Behind the 7-inch screen of a story robot I want one piece that clamps the screen and carries the main board and antenna. Datum: screen centre, seen from behind, x right, y up; z 0 is the back of the foam seal, z positive toward the viewer.

- Seal: a band 3.2 mm wide, 162 × 94 mm outside, to be pressed evenly.
- Front shell: locating ribs leave 164.4 × 97.4 mm for the piece, open between them near its fixing points. Posts for 2.9 mm screws at (±66,±56), faces at z 0.
- Main board: about 40 g with its parts, underside at z 14, 2.2 mm screws at x -73 and 37, y -41 and 19.
- Antenna: adhesive strip, 36 × 9 mm, at least 15 mm from the display's metal, which ends at y 48.5; free room above the screen at x 10 to 56.

Dry indoor use; 50,000 a year.

Even pressure on the seal needs a flat face and stiffness behind it. The frame is an ABS plate, 1.8 mm thick and 164 × 97 mm, plain on the seal's side. On its back, three ribs run along it and two across, 3.5 mm high. The cross ribs pass through the board's posts, so they stiffen those too.

With these ribs alone, the frame would be too weak to press the seal evenly. Foam as soft as 10 kPa at its 0.3 mm squeeze puts 0.064 N/mm on the two long sides together. Across the windows the section would have about 130 mm⁴, in ABS of 2,200 MPa. Between lugs 132 mm apart that load, if it held, would bow it by about 0.5 mm, even counting the relief from the seal beyond the lugs. The foam pushes less as the frame yields, so the bow would settle near 0.15 mm. That is half the squeeze, so the middle of the long sides would lose about half its pressure. The frame therefore has a rim on its back, 1.5 mm wide and 10 mm high, all round behind the seal's band. That brings the section to about 1,000 mm⁴. With foam no harder than this, the bow settles near 0.05 mm and the middle loses about a sixth of its pressure. Harder foam would bow it more, so the seal's designer is asked for 10 kPa or less at that squeeze. The rim stays 2.2 mm under the board.

Four posts, 12.2 mm high above the plate, bring the board to z 14. Four lugs reach the shell's screws outside the panel.

Eight windows between the ribs take about 5,500 of the plate's 15,900 mm², roughly a third of its plastic. They stay inside the seal's band.

A tab at the upper right holds the antenna at y 68. Its lower edge is then at y 63.5, 15 mm from the display.

Posts, ribs and rim all point one way, so the injection mould opens straight, with no slide.

The model, in CadQuery:

```python
"""Display frame."""

import math
import cadquery as cq

WALL = 2.2  # shells and base
PLATE = 1.8  # hidden mouldings
DRAFT = 0.5
WINDOW_Y = -37.5
CARD_Y = -13
BIG = dict(d=2.9, head=5.5, high=2.4, pilot=2.3, clear=3.2, boss=5.8)
SMALL = dict(d=2.2, head=4.2, high=1.8, pilot=1.75, clear=2.4, boss=4.4)
GASKET_T = 1
GASKET_SQUEEZE = 0.3
PANEL_W, PANEL_H = 164, 97  # 7-inch 1024 x 600 panel, its touch glass and the frame
TOUCH_T = 1.4
LCD_T = 2.6
FRAME_CORNER, FRAME_SCREW_PITCH, FRAME_LUG_D = 5, (132, 112), 9
FRAME_WINDOW, FRAME_WINDOW_PITCH, FRAME_RIB_W, FRAME_RIB_H = (27, 26), (34, 36), 1.5, 3.5
FRAME_RIM_INSET, FRAME_RIM_H = 1.5, 10  # the rim lies behind the seal's band and ends under the main board
ANTENNA_AT, ANTENNA = (-34, 68), (36, 9, 0.3)
MAIN_T = 1.2
MAIN_CENTRE = (-18, -11)
MAIN_SCREW_PITCH = (110, 60)
CARD_RISE = 1
SIDES = (-1, 1)
GASKET_Y = WINDOW_Y + WALL - GASKET_SQUEEZE
TOUCH_Y = GASKET_Y + GASKET_T
LCD_Y = TOUCH_Y + TOUCH_T + GASKET_T - GASKET_SQUEEZE
FRAME_Y = LCD_Y + LCD_T + GASKET_T - GASKET_SQUEEZE
MAIN_Y = CARD_Y - CARD_RISE - MAIN_T
MAIN_SCREWS = [(MAIN_CENTRE[0] + i * MAIN_SCREW_PITCH[0] / 2, MAIN_CENTRE[1] + j * MAIN_SCREW_PITCH[1] / 2) for i in SIDES for j in SIDES]
FRAME_SCREWS = [(i * FRAME_SCREW_PITCH[0] / 2, j * FRAME_SCREW_PITCH[1] / 2) for i in SIDES for j in SIDES]


def flare(length, angle=DRAFT):
    return length * math.tan(math.radians(angle))


def boss(screw, length):
    """A drafted boss under z = 0, cored for a tapping screw, with a lead-in."""
    pilot, outer, lead = screw["pilot"] / 2, screw["boss"] / 2, 0.3
    return (
        cq.Workplane("XZ")
        .polyline([(pilot + lead, 0), (pilot, -lead), (pilot - flare(length), -length), (outer + flare(length), -length), (outer, 0)])
        .close()
        .revolve(360, (0, 0, 0), (0, 1, 0))
    )


def rounded_panel(inset):
    """The panel's outline, moved inwards."""
    return cq.Sketch().rect(PANEL_W - 2 * inset, PANEL_H - 2 * inset).vertices().fillet(FRAME_CORNER - inset)


# keeps the frame from bowing off the seal
rim = (
    cq.Workplane("XY", origin=(0, 0, PLATE))
    .placeSketch(rounded_panel(FRAME_RIM_INSET))
    .extrude(FRAME_RIM_H, taper=DRAFT)
    .cut(
        cq.Workplane("XY")
        .placeSketch(rounded_panel(FRAME_RIM_INSET + FRAME_RIB_W))
        .extrude(2 * FRAME_RIM_H, taper=-DRAFT)
    )
)

window_x = [MAIN_CENTRE[0] + i * FRAME_WINDOW_PITCH[0] for i in (-1, 0, 1)]  # between the board's posts
window_x.append((MAIN_SCREWS[-1][0] + PANEL_W / 2) / 2)
windows = (
    cq.Workplane("XY")
    .pushPoints([(x, j * FRAME_WINDOW_PITCH[1] / 2) for x in window_x for j in SIDES])
    .rect(*FRAME_WINDOW)
    .extrude(PLATE)
    .edges("|Z")
    .fillet(4)
)
lugs = (
    cq.Workplane("XY")
    .pushPoints([(x, z - math.copysign(FRAME_LUG_D / 2, z)) for x, z in FRAME_SCREWS])
    .slot2D(2 * FRAME_LUG_D, FRAME_LUG_D, 90)
    .extrude(PLATE)
)
antenna_tab = (
    cq.Workplane("XY")
    .center(-ANTENNA_AT[0], ANTENNA_AT[1] + ANTENNA[1] / 2 + 1 - 32 / 2)
    .rect(ANTENNA[0] + 4, 32)
    .extrude(PLATE)
    .edges("|Z")
    .fillet(3)
)
plate = (
    cq.Workplane("XY")
    .placeSketch(rounded_panel(0))
    .extrude(PLATE)
    .cut(windows)
    .union(lugs)
    .union(antenna_tab)
    .cut(cq.Workplane("XY").pushPoints(FRAME_SCREWS).circle(BIG["clear"] / 2).extrude(PLATE))
)

# ribs along the frame, and across it through the posts
rib_end = (PANEL_H - 4) / 2
post_x = [MAIN_SCREWS[0][0], MAIN_SCREWS[-1][0]]
post_y = MAIN_SCREWS[-1][1]  # the upper posts part the ribs
rib_plane = cq.Workplane("XY", origin=(0, 0, PLATE))
upper_outline = (
    cq.Sketch()
    .push([(0, FRAME_WINDOW_PITCH[1])])
    .rect(PANEL_W - 4, FRAME_RIB_W)
    .reset()
    .push([(x, (rib_end + post_y) / 2) for x in post_x])
    .rect(FRAME_RIB_W, rib_end - post_y)
    .reset()
    .clean()
)
upper_ribs = rib_plane.placeSketch(upper_outline).extrude(FRAME_RIB_H, taper=1)
lower_along = (
    rib_plane.pushPoints([(0, -FRAME_WINDOW_PITCH[1]), (0, 0)])
    .rect(PANEL_W - 4, FRAME_RIB_W)
    .extrude(FRAME_RIB_H, taper=1)
)
lower_across = (
    rib_plane.pushPoints([(x, (post_y - rib_end) / 2) for x in post_x])
    .rect(FRAME_RIB_W, post_y + rib_end)
    .extrude(FRAME_RIB_H, taper=1)
)
post_cores = (
    rib_plane.pushPoints(MAIN_SCREWS)
    .circle((SMALL["pilot"] + SMALL["boss"]) / 4)
    .extrude(FRAME_RIB_H)
)
lower_ribs = lower_along.union(lower_across).cut(post_cores)
upper_ribs = upper_ribs.cut(post_cores)

frame = plate.union(lower_ribs).union(upper_ribs).union(rim)
for u, v in MAIN_SCREWS:
    frame = frame.union(boss(SMALL, MAIN_Y - FRAME_Y - PLATE).translate((u, v, MAIN_Y - FRAME_Y)))

result = frame
```
